Two belt-tension screws sit at each end of a gantry's long-axis carriage. We want a small removable cover that keeps dust and fingers off their key sockets. Four per robot, 1,200 a year.

Measure from the middle of the carriage plate's lower edge, at its end. A channel 20.4 mm wide and 2.5 mm deep runs along the middle of the plate's underside and makes room for the screw heads; heights count from the underside itself, not from the channel's roof. The screws are M3 cap screws, at ±6 mm and 0.4 mm below that edge. Their heads are 5.5 mm across and end 4 mm inside the plate's end face. The plate has a recess for the cover: 16.4 mm wide, 12.2 mm up from the edge and 3 mm deep, with upper corners of 3.2 mm radius and an M3 thread 7 mm up. A belt runs 5 mm below the edge and must not be touched.

The plate's end face strikes the end housing as the hard stop, so nothing may stand proud of it.

This is a flat piece with one hole, so it is laser-cut from 2.5 mm black acetal sheet. The laser cuts the hole straight through, and its countersink is then cut on a drill press. A 3 mm sheet would fill the recess and bring the face flush with the plate's end, but leave nothing for the sheet's tolerance: a sheet 0.2 mm too thick would stand 0.2 mm proud and take the housing's blow. At 2.5 mm the face lies 0.5 mm below the plate's end, and still 0.3 mm below it if the sheet is 0.2 mm too thick. The countersink is 1.7 mm deep and leaves 0.8 mm of straight hole under it. Acetal does no harm if it brushes the belt.

The outline is 16 x 15 mm with 3 mm corners, 0.2 mm smaller than the recess on each side. It reaches from 12 mm above the plate's lower edge to 3 mm below it. That covers both key sockets and stays 2 mm above the belt. The outer 0.75 mm of each screw head still shows at the sides.

There is 1 mm between the guard and the heads. One M3 countersunk screw holds it, with its head sunk so that it does not meet the housing. The recess stops the guard from turning, so one screw is enough.

CAD program (FreeCAD, mm):

```python
"""Guard. Covers the tension screws at each end of an X carriage; y counts from the plate's underside."""

import FreeCAD as App
import Part
from FreeCAD import Vector

GUARD_W, GUARD_H, GUARD_T, GUARD_R, GUARD_TOP = 16, 15, 2.5, 3, 12     # the recess is 3 deep: 0.5 is left for the sheet's tolerance
GUARD_SCREW = 7
CLEAR = {3: 3.4, 4: 4.5, 5: 5.5, 6: 6.6}        # clearance holes
CSK = 2.24                                      # countersunk head over its thread

part = Part.makeBox(GUARD_W, GUARD_H, GUARD_T, Vector(-GUARD_W / 2, GUARD_TOP - GUARD_H, 0))
part = part.makeFillet(GUARD_R, [e for e in part.Edges if e.BoundBox.ZLength > GUARD_T / 2])

# 90 degree countersink: the cone is as high as its radius
head_r = CSK * 3 / 2
part = part.cut(Part.makeCylinder(CLEAR[3] / 2, GUARD_T + 2, Vector(0, GUARD_SCREW, -1)))
part = part.cut(Part.makeCone(0, head_r, head_r, Vector(0, GUARD_SCREW, GUARD_T - head_r)))

result = part
Part.show(result)
```
